A robot's forearm turns in one crossed roller bearing, 90 × 130 × 16 mm, whose outer ring has to be held in its seat from behind. That ring stands 0.2 mm proud of the seat's flange, which is Ø158 and has sixteen holes for M5 screws of class 12.9 on a Ø145 circle, with threads in the housing beneath. Only the part of the bearing face outside Ø118 may be pressed, since the inner ring and a Ø97 spindle turn within. The housing leaves a Ø160 pocket round the flange, and 10 mm behind the bearing before a gear cartridge begins. That cartridge ends 79 mm from the bearing's axis; only its pinion reaches further in, 19 mm behind the bearing. In a crash the forearm tilts the bearing with up to 2.9 kN m. The space is an oil bath. 1,200 a year.

The part is a flat ring, so I cut it by laser from 6.35 mm C45 plate and drill the sixteen Ø5.5 holes. It stays bare, as it lies in oil.

The outside matches the flange at Ø158. The bore is Ø119, which presses the bearing's outer ring over 5.5 mm and stays clear of everything that turns. Because the bearing stands 0.2 mm proud, the plate bears on it first. At about 0.8 kN a screw the plate has dished by those 0.2 mm, and its rim rests on the flange as well. From then on it works as a lever.

The crash moment sets the thickness. At the bearing's edge, Ø128 inside its chamfer, it pushes on the plate with up to 4 × 2,900 / (16 × 0.128) = 5.7 kN a screw. Taken as a short cantilever of 8.5 mm, with 23 mm of width left beside each hole, the plate bends at about 310 MPa, and normalised C45 yields at about 340 MPa. In 4.76 mm plate the same load would give about 555 MPa, above the steel's yield. The rim rests 6.5 mm outside the screws, so the most loaded screw sees 5.7 × 15 / 6.5 = 13 kN. An M5 screw of class 12.9 yields at about 15 kN, so it holds, with little to spare. At 6.35 mm the ring still leaves over 3 mm to the gear cartridge. The screw heads stand 5 mm further back, past the cartridge's near side, but they reach only 76.8 mm from the axis and so pass inside its end. The pinion lies over 7 mm behind them.

The model, in build123d:

```python
"""J4 clamp ring."""

import math
from typing import NamedTuple
from build123d import *

X, Y, Z = Vector(1, 0, 0), Vector(0, 1, 0), Vector(0, 0, 1)
FINE = {16: 1.5, 32: 1.5}  # fine threads
PITCH = {3: 0.5, 4: 0.7, 5: 0.8, 6: 1, 8: 1.25, 10: 1.5, 12: 1.75, **FINE}  # ISO 261
CLEARANCE = {3: 3.4, 4: 4.5, 5: 5.5, 6: 6.6, 8: 9, 10: 11, 12: 13.5}  # ISO 273
HEAD = {3: 5.5, 4: 7, 5: 8.5, 6: 10, 8: 13, 10: 16, 12: 18}  # ISO 4762
LEAD_IN = 0.5
FACING_R = 25  # corner left where a faced pad runs into metal
LARGEST_POINTED_DRILL = 25
GROOVE_W = 2.8
SMALL_GROOVE_W = 1.9
SMALL_GROOVE_DEPTH = 1.15
SEAL_WASHER_T = 1
NIP = 0.2  # a clamped bearing ring stands this far proud of its seat


def frame(origin, z, x=None):
    """A place whose z runs along a shaft or screw."""
    return Location(Plane(origin, x_dir=x or (Y if abs(Vector(z).X) > 0.9 else X), z_dir=z))


def point(place, *xyz):
    return (place * Pos(Vector(*xyz))).position


def way(place, direction=Z):
    return point(place, direction) - place.position


def polar(radius, angle):
    return radius * math.cos(math.radians(angle)), radius * math.sin(math.radians(angle))


def ring(count, circle, place=Location(), start=0, skip=()):
    """The points of a bolt circle."""
    return [point(place, *polar(circle / 2, start + 360 * k / count)) for k in range(count) if k not in skip]


def oblong(u0, u1, v0, v1, radius=0):
    """An outline is a list of corners: u, v and the corner's radius."""
    return [(u0, v0, radius), (u1, v0, radius), (u1, v1, radius), (u0, v1, radius)]


class Cut(NamedTuple):
    """A machined feature: face, pocket, recess, seat (H7), lead-in, groove, track, spot, drill, ream, tap or keyway."""
    kind: str
    name: str
    out: Vector  # the way that its mouth looks
    at: list  # the middle of each mouth; two opposite corners of a face; the two ends of a keyway; origin and x of a track or recess
    d: float = 0
    depth: float = 0
    above: float = 0  # metal that stands over the mouth
    cored: float = 0  # the hole that is there before
    through: bool = False
    outline: list = []  # the wall of a recess; the middle line of a track, which is an O-ring groove that is not round

    def moved(self, place):
        return self._replace(out=way(place, self.out), at=[point(place, p) for p in self.at])


class Screws(NamedTuple):
    """A set of screws: it gives the holes of both pieces and the screws' places."""
    out: Vector  # toward the heads
    at: list  # on the tapped piece's face
    size: int
    length: int
    grip: float  # from that face to under the head
    standard: str = "ISO4762"
    sealed: bool = False  # the grip takes in a sealing washer
    washer: tuple = ()  # or a hardened one: bore, outside, thickness

    def moved(self, place):
        return self._replace(out=way(place, self.out), at=[point(place, p) for p in self.at])

    def within(self, place):
        return self.moved(place.inverse())

    def seats(self):
        return [Vector(p) + self.out * self.grip for p in self.at]

    def clear(self, sunk=0):
        _, seat, thickness = self.washer or (0, HEAD[self.size], self.sealed * SEAL_WASHER_T)
        metal = self._replace(grip=self.grip - thickness)
        holes = [Cut("drill", f"M{self.size} clearance", self.out, metal.seats(), CLEARANCE[self.size], metal.grip, through=True)]
        heads = [Cut("spot", f"M{self.size} heads", self.out, metal.seats(), seat + 1, above=sunk)]
        return heads + holes if sunk else holes

    def tapped(self, through=0):
        depth = through or math.ceil(self.length - self.grip + 1.5 * PITCH[self.size] + 0.2)
        return [Cut("tap", f"M{self.size}", self.out, self.at, self.size, depth, through=bool(through))]

    def o_ring_seats(self, out):
        return [Cut("spot", "O-ring seats", out, self.at, self.size + 2 * SMALL_GROOVE_W, SMALL_GROOVE_DEPTH)]

    def pierced(self):
        """As holes of a sheet that lies on z = 0."""
        return [(Vector(p).X, Vector(p).Y, CLEARANCE[self.size]) for p in self.at]


class Sheet(NamedTuple):
    """A sheet piece in the flat. A bend is (from, to, angle), and its flange lies to the left of that line."""
    thickness: float
    outline: list
    holes: list = []
    windows: list = []
    bends: list = []


J4_BEARING_X = 200
J4_CLAMP_T = 6.35
J4_SLEEVE_T = 4
J4_CLAMP_D = 158
J4_CLAMP_CIRCLE = 145
J4_SLEEVE_FACE = J4_BEARING_X + NIP + J4_SLEEVE_T
J4_CLAMP_SCREWS = Screws(-Z, ring(16, J4_CLAMP_CIRCLE, Pos(0, 0, J4_SLEEVE_FACE), 11.25), 5, 20, J4_SLEEVE_T + NIP + J4_CLAMP_T)


def corners(points):
    """For each corner of an outline: where its arc starts, its middle, its end, its centre and how far it turns."""
    for before, (u, v, radius), after in zip(points[-1:] + points[:-1], points, points[1:] + points[:1]):
        here = Vector(u, v)
        come, go = (here - Vector(before[:2])).normalized(), (Vector(after[:2]) - here).normalized()
        turn = math.atan2(come.cross(go).Z, come.dot(go))
        if not radius or abs(turn) < 1e-9:
            yield here, None, here, here, turn
            continue
        reach, inward = radius * math.tan(abs(turn) / 2), (go - come).normalized()
        centre = here + inward * (radius / math.cos(turn / 2))
        yield here - come * reach, centre - inward * radius, here + go * reach, centre, turn


def inset(points, by):
    """The outline moved inward all round."""
    turns = [corner[4] for corner in corners(points)]
    hand, out = math.copysign(1, sum(turns)), []
    for before, (u, v, radius), turn in zip(points[-1:] + points[:-1], points, turns):
        come = Vector(u - before[0], v - before[1]).normalized()
        shift = (Z.cross(come) - come * math.tan(turn / 2)) * (hand * by)
        out.append((u + shift.X, v + shift.Y, radius and max(radius - by * hand * math.copysign(1, turn), 0.2)))
    return out


def sketch(points, plane=Plane.XY):
    arcs, edges = list(corners(points)), []
    for (start, middle, end, *_), following in zip(arcs, arcs[1:] + arcs[:1]):
        if middle is not None:
            edges.append(Edge.make_three_point_arc(start, middle, end))
        if (following[0] - end).length > 1e-6:
            edges.append(Edge.make_line(end, following[0]))
    return plane * Face(Wire(edges))


def drilled(cut):
    """Diameter and full depth of the drill that opens a hole."""
    if cut.kind == "tap":
        pitch = PITCH[cut.d]
        return round(cut.d - pitch + 0.01, 1), cut.depth + (3.6 if cut.through else 3) * pitch
    if cut.kind == "ream":
        return cut.d - 0.2, cut.depth + 1.5
    return cut.d, cut.depth + 0.5 * cut.through


def hollows(cut):
    """The metal that a feature takes away."""
    r, first = cut.d / 2, Plane(frame(cut.at[0], cut.out))
    if cut.kind == "face":
        far = first.to_local_coords(Vector(cut.at[1]))
        return [Solid.extrude(sketch(oblong(0, far.X, 0, far.Y, FACING_R), first), cut.out * cut.above)]
    if cut.kind == "keyway":
        run = Vector(cut.at[1]) - Vector(cut.at[0])
        floor = Plane(cut.at[0], run, cut.out).offset(-cut.depth)
        return [Solid.extrude(sketch(oblong(0, run.length, -r, r, r), floor), cut.out * (cut.depth + 1))]
    if cut.kind == "track":
        floor = Plane(cut.at[0], Vector(cut.at[1]) - Vector(cut.at[0]), cut.out).offset(-cut.depth)
        outer, inner = (Solid.extrude(sketch(inset(cut.outline, by), floor), cut.out * (cut.depth + 1)) for by in (-r, r))
        return (outer - inner).solids()
    if cut.kind == "recess":
        mouth = sketch(cut.outline, Plane(cut.at[0], Vector(cut.at[1]) - Vector(cut.at[0]), cut.out).offset(-LEAD_IN))
        return (Solid.extrude(mouth, cut.out * (LEAD_IN - cut.depth)) + Solid.extrude_taper(mouth, cut.out * 2 * LEAD_IN, -45)).solids()
    if cut.kind == "groove":
        points = [(r - GROOVE_W, -cut.depth), (r, -cut.depth), (r, 0), (r - GROOVE_W, 0)]
    elif cut.kind in ("seat", "lead-in"):
        points = [(0, -cut.depth), (r, -cut.depth), (r, -LEAD_IN), (r + LEAD_IN, 0), (r + LEAD_IN, 0.1), (0, 0.1)]
    elif cut.kind in ("pocket", "spot"):
        points = [(0, -cut.depth), (r, -cut.depth), (r, cut.above), (0, cut.above)]
    else:
        d, depth = drilled(cut)
        full = cut.depth + cut.through * (2 * PITCH[cut.d] if cut.kind == "tap" else 0.5)
        points = [(0, -depth - 0.18 * d * (d <= LARGEST_POINTED_DRILL)), (d / 2, -depth), (d / 2, -full), (r, -full), (r, cut.above), (0, cut.above)]
    hole = Solid.revolve(sketch([(*p, 0) for p in dict.fromkeys(points)], Plane.XZ), 360, Axis.Z)
    return [frame(p, cut.out) * hole for p in cut.at]


def machine(cuts):
    """Takes the features out of the part that is being built."""
    large = ("face", "pocket", "seat")
    for group in ([cut for cut in cuts if cut.kind in large], [cut for cut in cuts if cut.kind not in large]):
        if group:
            add([hollow for cut in group for hollow in hollows(cut)], mode=Mode.SUBTRACT, clean=False)


BEND_K = 0.38  # every bend has an inside radius of one thickness


def bend_of(sheet, bend):
    """The bend line's place, the width of its zone, its axis, and the move that takes its flange from the flat."""
    start, end, angle = bend
    line = frame(Vector(start), Z, Vector(end) - Vector(start))
    zone = math.radians(abs(angle)) * sheet.thickness * (1 + BEND_K)
    pivot = line * Pos(0, -zone / 2, 2 * sheet.thickness if angle > 0 else -sheet.thickness)
    fold = pivot * Rot(angle, 0, 0) * Pos(0, -zone, 0) * pivot.inverse()
    return line, zone, Axis(pivot.position, way(pivot, X) * math.copysign(1, angle)), fold


def folded(sheet):
    """A sheet piece, cut and bent."""
    with BuildPart() as flat:
        with BuildSketch():
            add(sketch(sheet.outline))
            for x, y, d in sheet.holes:
                with Locations((x, y)):
                    Circle(d / 2, mode=Mode.SUBTRACT)
            for window in sheet.windows:
                add(sketch(window), mode=Mode.SUBTRACT)
        extrude(amount=sheet.thickness, dir=Z)
    with BuildPart() as piece:
        add(flat.part)
        flanges = []
        for bend in sheet.bends:
            line, zone, axis, fold = bend_of(sheet, bend)
            beyond = [line * Solid.make_box(2000, 500, 20, Plane((-1000, v, -5))) for v in (-zone / 2, zone / 2)]
            add(beyond[0], mode=Mode.SUBTRACT)
            root = sketch(oblong(0, math.dist(*bend[:2]), 0, sheet.thickness), Plane.XZ.offset(zone / 2))
            flanges.append(Solid.revolve(line * root, abs(bend[2]), axis))
            flanges += [fold * solid for solid in (flat.part & beyond[1]).solids()]
        if flanges:
            add(flanges)
    return piece.part


def disc(d):
    return oblong(-d / 2, d / 2, -d / 2, d / 2, d / 2)


J4_CLAMP_RING, J4_CLAMP_AT = Sheet(J4_CLAMP_T, disc(J4_CLAMP_D), [(0, 0, 119)]), Pos(0, 0, J4_BEARING_X - J4_CLAMP_T)
J4_CLAMP_RING_CUTS = J4_CLAMP_SCREWS.within(J4_CLAMP_AT).clear()
sheet = J4_CLAMP_RING
cuts = J4_CLAMP_RING_CUTS

with BuildPart() as piece:
    add(folded(sheet))
    machine(cuts)

result = piece.part
```
